Two cross rails hold up the cargo tub of a delivery robot. Design one of them; 40 are needed each year.

- It spans two upright posts, 20 mm square, whose inner faces are 524 apart. Each post has a 6.1 mm cross hole at the rail's mid-height, for an M6 screw from outside.
- The tub's floor rests on top and is held by two M5 screws from above, 150 to either side of the middle. The tub is a formed plastic part, so its holes may be a millimetre or two out along the rail.
- Payload 200 N, which may all stand over one rail.
- Indoors of the body, dry.

The tub's holes wander, so the rail should offer a thread anywhere along its length. A 20 × 20 slot profile in 6063-T6 does that with sliding nuts, and needs only a saw cut and two tapped ends.

It is cut to 524 to fit between the posts. The 5 mm core hole is tapped M6, 18 deep, at both ends, so one screw through each post holds it.

With the whole payload on the middle of one rail, the moment is 200 N × 524 mm / 4 = 26.2 N m. The profile has a section modulus of about 770 mm³, so the stress is 34 MPa. A smaller section would carry that too, but 20 mm matches the posts.

The part in build123d (millimetres):

```python
"""Tub rail."""

from build123d import *

PROFILE = 20
PROFILE_THREAD = 18
POST_Y = 272
RAIL_L = 2 * POST_Y - PROFILE


def profile_points():
    """20 x 20 slot profile, slot 6."""
    h = PROFILE / 2
    side = [(h - 0.6, -h), (h, 0.6 - h), (h, -3.1), (h - 1.8, -3.1), (h - 1.8, -5.5), (h - 3.1, -5.5), (4.2, -2.8), (4.2, 2.8), (h - 3.1, 5.5), (h - 1.8, 5.5), (h - 1.8, 3.1), (h, 3.1)]
    return [(round(x * c - y * s, 2), round(x * s + y * c, 2)) for c, s in ((1, 0), (0, 1), (-1, 0), (0, -1)) for x, y in side]


length = RAIL_L

with BuildPart() as part:
    with BuildSketch():
        Polygon(*profile_points(), align=None)
        Circle(5 / 2, mode=Mode.SUBTRACT)
    extrude(amount=length)
    with Locations((0, 0, 0), (0, 0, length)):
        Cylinder(6 / 2, 2 * PROFILE_THREAD, mode=Mode.SUBTRACT)

result = part.part
```
